One part on the end of a vacuum pump's shaft has to move about 0.08 m³/s of dusty cooling air (estimate) at 1,750 rpm and take the motor's torque, 27 N m at worst, from a rubber coupling disc. From its coupling face and the shaft's axis, the 28 mm shaft with an 8 x 7 x 32 mm key ends 1 mm inside that face, where a 38 mm disc and screw clamp the part against a bearing's inner ring 54.2 mm away, reached through a 40 mm opening in a fixed cap, whose face lies 48.2 mm from the coupling face and whose screw heads reach to 45.4 mm from it, between radii of 32 and 43 mm; four 16 mm pins, 26 mm long on an 84 mm circle, stand 13 mm out into the rubber. Air comes from the bearing's side and leaves sideways, fixed screw heads begin 51 mm from the coupling face outside a radius of 45 mm, the floor lies 131 mm below the axis, and 3,000 are built yearly.

Fan and coupling half are one iron casting, so a single key and a single end screw hold both.

Twelve straight radial blades stand on a 5 mm plate, 250 mm across, which clears the floor by 6 mm. They face the bearing, where the air arrives, and end 46 mm from the coupling face, 5 mm short of the outer screw heads. They start 56 mm from the axis, outside the cap and its screws. Straight blades with 1° of draft leave the sand in one pull.

Each pin carries 27 / (4 x 0.042) = 161 N. The flange behind the pins is 13 mm thick and grips half of each pin's length. The key sees 27 / 0.014 = 1.9 kN on about 3 x 24 mm, or 27 MPa, which iron bears easily.

Toward the bearing the hub narrows to a 38 mm nose. It passes the 40 mm opening with 1 mm to spare and stands on the inner ring. The shaft stops 1 mm short of the coupling face, so the end screw pulls on the fan and not on the shaft.

CAD program (build123d, mm):

```python
"""Fan."""

from math import cos, radians, sin, tan
from build123d import *

DRAFT = 1
TIGHT = 0.015
CYL_FROM = -11
BEARING_W = 23.8
SEAT = 11
DRIVE_H = SEAT + BEARING_W
SHAFT_D = 28
KEY_B = 8
KEYWAY = 17.3
FAN_X, FAN_D, FAN_PLATE, BLADES, BLADE_H, BLADE_T = -100, 250, 5, 12, 46, 6
FAN_HUB_D, FAN_NOSE_D, PIN_FLANGE_D, PIN_FLANGE_T = 52, 38, 120, 13
FAN_L = CYL_FROM - DRIVE_H - FAN_X
PINS = 4
PIN_D = 16
PIN_CIRCLE = 84
LOW = (Align.CENTER, Align.CENTER, Align.MIN)
HIGH = (Align.CENTER, Align.CENTER, Align.MAX)
CUT = Mode.SUBTRACT


def slope(angle):
    return tan(radians(angle))


def ring_of(d, count, start=0, centre=(0, 0)):
    """Points on a circle."""
    angles = [radians(start + 360 * k / count) for k in range(count)]
    return [(centre[0] + d / 2 * cos(a), centre[1] + d / 2 * sin(a)) for a in angles]


def facing(point, way):
    return Location(Plane(point, z_dir=way))


def level(points, z, way=1):
    """Places at height z that look up, or down."""
    return [facing((*p, z), (0, 0, way)) for p in points]


def rect(xs, ys, r=0):
    with BuildSketch() as sketch:
        with Locations((sum(xs) / 2, sum(ys) / 2)):
            Rectangle(xs[1] - xs[0], ys[1] - ys[0])
        if r:
            fillet(sketch.vertices(), r)
    return sketch.sketch


def drafted(sketch, z0, z1, r=0, angle=DRAFT):
    """The sketch at z0, narrowing on its way to z1, where its edge has the radius r."""
    root = Plane((0, 0, z0), z_dir=(0, 0, z1 - z0))
    with BuildPart() as body:
        extrude(Pos(0, 0, z0) * sketch, abs(z1 - z0), dir=root.z_dir)
        draft(body.faces() - body.faces().filter_by(Plane.XY), root, angle)
        if r:
            fillet(body.edges().group_by(Axis.Z)[-1 if z1 > z0 else 0], r)
    return body.part


def bosses(points, d, z0, z1, angle=DRAFT, mode=Mode.ADD):
    """Round bosses, d across at z1, that widen toward their roots at z0."""
    h = abs(z1 - z0)
    with Locations(*level(points, z0, 1 if z1 > z0 else -1)):
        Cone(d / 2 + h * slope(angle), d / 2, h, align=LOW, mode=mode)


def drill(places, d, depth):
    with Locations(*places):
        Cylinder(d / 2, depth, align=HIGH, mode=CUT)


def blend(part, z, r=3):
    """Rounds the inside corners at height z."""
    fillet([edge for edge in part.edges() if abs(edge.bounding_box().min.Z - z) + edge.bounding_box().size.Z < 0.01 and edge.is_interior], r)


def keyed_bore(length):
    with BuildPart() as bore:
        with BuildSketch():
            Circle(SHAFT_D / 2 + 0.01)
            add(rect((0, KEYWAY), (-KEY_B / 2, KEY_B / 2)))
        extrude(amount=length)
    return bore.part


FAN_PINS = ring_of(PIN_CIRCLE, PINS, 180 / PINS)


def fan_casting(stock=2):
    with BuildPart() as casting:
        bosses([(0, 0)], FAN_D, -stock, FAN_PLATE, 3)
        bosses([(0, 0)], PIN_FLANGE_D, 0, PIN_FLANGE_T, 3)
        bosses([(0, 0)], FAN_HUB_D, 0, BLADE_H, 3)
        bosses([(0, 0)], FAN_NOSE_D + 2 * stock, 0, FAN_L + stock, 2)
        with PolarLocations(0, BLADES):
            add(drafted(rect((PIN_FLANGE_D / 2 - 4, FAN_D / 2 - 4), (-BLADE_T / 2, BLADE_T / 2), 2), 1, BLADE_H))
        blend(casting, FAN_PLATE)
        blend(casting, PIN_FLANGE_T, 2)
    return casting.part


with BuildPart() as fan:
    add(fan_casting())
    split(bisect_by=Plane.XY)
    split(bisect_by=Plane.XY.offset(FAN_L), keep=Keep.BOTTOM)
    with BuildSketch(Plane.XY.offset(BLADE_H + 1)):
        Circle(FAN_HUB_D / 2)
        Circle(FAN_NOSE_D / 2, mode=CUT)
    extrude(amount=FAN_L, mode=CUT)
    add(keyed_bore(FAN_L), mode=CUT)
    drill(level(FAN_PINS, PIN_FLANGE_T), PIN_D - TIGHT, PIN_FLANGE_T)

result = fan.part
```
